A spray gun's valves and ignition sit in an open-topped box on a robot's wrist, and this is the box's front wall. Positions are from the middle of its lower edge, seen from behind.

- It stands on a flat plate. The side walls, of thin stainless sheet, are welded to it; their outer faces lie 131 mm to each side.
- The box's rim is 285.3 mm up. A clear hood laps over the outside of the top 29 mm with only 0.5 mm of play.
- A gas pipe passes at 26 mm left, 157.3 mm up, and an ignition cable at 6 mm right, 181.3 mm up. Each goes through an M16 bulkhead union with a hexagon 22 mm across flats.
- Heat, metal dust and wet cleaning; the arm swings it about, so it should be light.
- One per head, 600 a year.

The side walls are stainless, so 304 welds to them directly and needs no paint near the heat. A sheet of 1.52 mm is light, and the welded sides stiffen it along both edges.

It stays a flat blank of 262 × 285.3 mm, cut by laser. It spans the full width and covers the ends of the side walls, so the seams run along the outside corners, where they can be dressed smooth. That matters in the top 29 mm, as the hood has only 0.5 mm there.

The two union holes are 16.5 mm, which gives an M16 thread 0.25 mm of play all round. Their centres lie 40 mm apart. A 22 mm hexagon measures 25.4 mm over its corners, so about 15 mm remains between the two for a spanner.

The model, in FreeCAD:

```python
"""Case front, drawn lying flat with its outer face up: x runs to the left as seen from behind, y up the wall."""

import FreeCAD as App
import Part
from FreeCAD import Vector

THIN = 1.52
ADAPTER_H = 102
CARRIER_T = 12.7
BOX_FLOOR = ADAPTER_H + CARRIER_T
BOX_RIM = 400
BOX_HALF = 131
GUN_Z = 278
PORTS = {"gas": (26, -6), "spark": (-16, 21), "sensor": (9, 20), "powder": (0, 0)}  # y and z from the barrel's axis
BOX_H = BOX_RIM - BOX_FLOOR
FRONT_GLANDS = [(PORTS["gas"][0], GUN_Z + PORTS["gas"][1]), (-6, 296)]

sheet = Part.makeBox(2 * BOX_HALF, BOX_H, THIN, Vector(-BOX_HALF, 0, 0))
holes = [Part.makeCylinder(16.5 / 2, THIN, Vector(y, z - BOX_FLOOR, 0)) for y, z in FRONT_GLANDS]

result = sheet.cut(holes)
Part.show(result)
```
